- The job: close the underside of a small robot car and guard its circuit board.
- Datum: floor, axle and centre line.
- Board underside at 14.9 mm. The board is 1.6 mm thick and runs from 60.5 ahead to 15 behind, out to ±40.4 ahead of the wheels and ±29.8 between them. Six M3 bushes, 5.6 mm across, hang from it to 12.4 mm: at ±27.5 (44.2 ahead), ±25.7 (17 ahead) and ±25 (10.5 behind). The upper cover's M3 screws come down through the first four and end at 11.5 mm (±27.5) and 12.1 mm (±25.7).
- A skid 29.4 mm wide comes down through the floor, 40 to 60.6 ahead. Beyond 57.9 ahead it is only 13.5 mm high. Its side ribs offer support at 11.2 mm, 46 and 50.5 ahead, out to ±17.7.
- Two line sensors, 4.9 x 6.4 mm, look down at ±7.6, 36.2 ahead.
- Lamps 5 mm square shine down at ±33.5 (39.5 ahead) and ±12.5 (at the axle). Mute switch: 23 left, 37 ahead.
- Motor screws are driven from below at ±19, 9.9 ahead and behind.
- The upper cover's edge is at 15.9 mm, but at 16.7 mm across the nose and beside the wheels, 0.2 mm above the board. It runs from 61 ahead to 17.2 behind, out to ±43.4 ahead of the wheels and ±30 between them. The scar of its mould gate, 3 mm wide, is under its tail wall, 18.5 left. Wheels of 21.5 mm radius start at ±31.
- Straight-opening tools only; 50,000 a year.

This is a shallow ABS tray, injection moulded, 1.2 mm thick with 3° draft. Its floor rests against the bushes at 12.4 mm, so the underside is at 11.2 mm, level with the skid's ribs.

That level saves two screws. The tray's own M3 screws go into the two tail bushes only. The skid's ribs press the front of the floor up against the front bushes, and a low ring round each of those stops the tray shifting sideways.

One window serves the skid and both line sensors. Over the skid's prow the tray rises to a thin lip at 13.7 mm, 0.2 mm clear of it. Round holes let the lamps shine out, and 5 mm holes let a driver reach the motor screws with the tray fitted. All of these face down, so the mould needs no side cores. The rim stops at 15.7 mm and leaves a 0.2 mm seam. Across the nose and beside the wheels it stops at 14.8 mm, just under the board, whose edge is left uncovered there.

The model, in CadQuery:

```python
"""Lower shell."""

import math
import cadquery as cq

SIDES = (1, -1)
TYRE_R = 21.5
AXLE_Z = TYRE_R
MOTOR_H = 10
BOARD_T = 1.6
BOARD_TOP = AXLE_Z - MOTOR_H / 2  # the motors lie on it
BOARD_Z = BOARD_TOP - BOARD_T
BOARD_CORNERS = ((21, -60.5, 6), (40.4, -41.1, 3), (40.4, -24.2, 1), (29.8, -24.2, 1), (29.8, 15, 2))  # x, y, radius
BOARD_PLAY = 0.3
FRONT_SCREW, DECK_SCREW = (27.5, -44.2), (25.7, -17)
TAIL_SCREW = (25, 10.5)
BUSH_D = 5.6
BUSH_H = 2.5
M3_CLEAR = 3.4
LAMP_X = 20.6
LINE_SENSOR_AT = (7.6, -36.2)
LINE_SENSOR_BODY = (4.9, 6.4, 6.5)
RGB_FRONT, RGB_SIZE = (33.5, -39.5), 5
RGB_REAR = (12.5, 0)
MUTE_SWITCH_AT = (23, -37)
SADDLE_X = 19
EAR_Y = 9.9
WALL = 1.4
SEAM_Z, SEAM_GAP = 15.9, 0.2
NOSE_Y, HALF_W, BODY_W, WING_Y = -61, 43.4, 30, -22.5
TAIL_Y = 17.2
NOSE_CORNERS = ((24.5, NOSE_Y, 15), (HALF_W, -42.1, 6))  # x, y, radius
POCKET_X = 32.9
GATE_X, GATE_W, GATE_RELIEF = 18.5, 3, 0.6  # the upper shell is gated under its tail wall
TRAY_WALL, TRAY_EDGE_R, TRAY_DRAFT = 1.2, 2.4, 3
TRAY_FLOOR_Z = BOARD_Z - BUSH_H
TRAY_Z = TRAY_FLOOR_Z - TRAY_WALL
DRIVER_HOLE_D = 5  # under the saddle screws
LIP_Z, LIP_Y, LIP_W, LIP_RAMP_W = 13.7, -58, 13, 22
WINDOW_PLAY = 0.5
SKID_W = 14.7
SKID_TAIL_Y = -40
SKID_CHAMFER = 4


def pair(x, y):
    """A place on the left and its mirror image."""
    return [(side * x, y) for side in SIDES]


def plan(corners, inset=0):
    """A symmetric outline from the corners (x, y, radius) of its left half."""
    corners = [*corners, *((-x, y, r) for x, y, r in reversed(corners) if x)]
    face = cq.Face.makeFromWires(cq.Wire.makePolygon([cq.Vector(x, y, 0) for x, y, _ in corners], close=True))
    for x, y, r in corners:
        if r:
            place = cq.Vector(x, y, 0)
            corner = min(face.Vertices(), key=lambda v: (v.Center() - place).Length)
            face = face.fillet2D(r, [corner])
    outline = face.outerWire()
    if inset:
        outline = outline.offset2D(-inset, "intersection")[0]
    return cq.Sketch().face(outline)


def level(z):
    return cq.Workplane("XY", origin=(0, 0, z))


def across(y):
    """A workplane square to y, with x to the right and z up."""
    return cq.Workplane("XZ", origin=(0, y, 0))


BUSH_PLACES = [*pair(*FRONT_SCREW), *pair(*DECK_SCREW), *pair(*TAIL_SCREW)]
EAR_PLACES = [*pair(SADDLE_X, -EAR_Y), *pair(SADDLE_X, EAR_Y)]
RGB_PLACES = [*pair(*RGB_FRONT), *pair(*RGB_REAR)]


def board_room():
    """What both shells leave free round the board, whose edge shows across the nose and beside the wheels."""
    z = BOARD_Z - 0.1
    nose = level(z).center(0, NOSE_Y).box(2 * LAMP_X, 2 * WALL, BOARD_T, centered=(True, True, False))
    wheels = level(z).center(0, WING_Y - 2).box(
        2 * POCKET_X, BOARD_CORNERS[-1][1] - WING_Y + 2 + BOARD_PLAY, BOARD_T, centered=(True, False, False)
    )
    return level(z).placeSketch(plan(BOARD_CORNERS, -BOARD_PLAY)).extrude(BOARD_T).union(nose).union(wheels)


def lip_relief(wall):
    """The lower shell rises to a thin lip over the skid's prow."""
    return (
        across(LIP_Y + wall)
        .polyline([
            (-LIP_RAMP_W - wall, TRAY_Z - 0.5 + wall),
            (0, TRAY_Z - 3),
            (LIP_RAMP_W + wall, TRAY_Z - 0.5 + wall),
            (LIP_W, LIP_Z + wall),
            (-LIP_W, LIP_Z + wall),
        ])
        .close()
        .extrude(6)
    )


def tray_body(wall, top):
    corners = (*NOSE_CORNERS, (HALF_W, WING_Y, 2.8), (BODY_W, WING_Y, 1), (BODY_W, TAIL_Y, 4))
    return (
        level(top)
        .placeSketch(plan(corners, wall))
        .extrude(TRAY_Z + wall - top, taper=TRAY_DRAFT)
        .faces("<Z")
        .edges()
        .fillet(TRAY_EDGE_R - wall)
        .cut(lip_relief(wall))
    )


def lower_skin():
    return tray_body(0, SEAM_Z - SEAM_GAP)


def lower_room():
    # Rings locate the tray on the front bushes
    rings = (
        level(TRAY_FLOOR_Z + 1.2)
        .pushPoints(pair(*FRONT_SCREW))
        .circle(BUSH_D / 2 + 1.2)
        .circle(BUSH_D / 2 + 0.3)
        .extrude(-2)
    )
    # Flat seats for the bushes that stand close to the wall
    seat = cq.Solid.makeCone(BUSH_D / 2 + 0.2, BUSH_D / 2 + 0.3, BUSH_H)
    seats = level(TRAY_FLOOR_Z).pushPoints(BUSH_PLACES[2:]).eachpoint(lambda loc: seat.moved(loc), True)
    # A notch in the rim clears the scar of the upper shell's gate
    notch_w, notch_h = GATE_W + 3, SEAM_GAP + GATE_RELIEF
    notch_floor_w = notch_w - 2 * notch_h / math.tan(math.radians(60))
    notch = (
        across(TAIL_Y + 1)
        .polyline([
            (GATE_X - notch_w / 2, SEAM_Z),
            (GATE_X - notch_floor_w / 2, SEAM_Z - notch_h),
            (GATE_X + notch_floor_w / 2, SEAM_Z - notch_h),
            (GATE_X + notch_w / 2, SEAM_Z),
        ])
        .close()
        .extrude(WALL + 2)
    )
    return tray_body(TRAY_WALL, SEAM_Z).cut(rings).union(seats).union(board_room()).union(notch)


def lower_openings():
    """Windows in the floor for the skid, the line sensors, the colour lamps, the mute switch, the bushes and the saddle screws"""
    skid, sensor = SKID_W + WINDOW_PLAY, LINE_SENSOR_AT[0] + LINE_SENSOR_BODY[0] / 2 + WINDOW_PLAY
    sensor_y = LINE_SENSOR_AT[1] + LINE_SENSOR_BODY[1] / 2 + WINDOW_PLAY
    window = (
        level(BOARD_Z + 0.2)
        .placeSketch(plan((
            (skid, LIP_Y - 0.2, 0.5),
            (skid, SKID_TAIL_Y - SKID_CHAMFER + 0.3, 1),
            (sensor, SKID_TAIL_Y + 1, 0),
            (sensor, sensor_y, 0.5),
        )))
        .extrude(TRAY_Z - BOARD_Z - 1, taper=-1)
    )
    switch = (
        cq.Workplane("XY", origin=(*MUTE_SWITCH_AT, TRAY_FLOOR_Z + 0.3))
        .placeSketch(cq.Sketch().rect(8, 5).vertices().fillet(1))
        .extrude(-TRAY_WALL - 1, taper=-1)
    )
    holes = (
        level(TRAY_FLOOR_Z + 0.3)
        .pushPoints(RGB_PLACES)
        .circle(RGB_SIZE / 2 + 0.3)
        .pushPoints(BUSH_PLACES)
        .circle(M3_CLEAR / 2)
        .pushPoints(EAR_PLACES)
        .circle(DRIVER_HOLE_D / 2)
        .extrude(-TRAY_WALL - 1, taper=-1)
    )
    return holes.union(window).union(switch)


result = lower_skin().cut(lower_room()).cut(lower_openings())
```
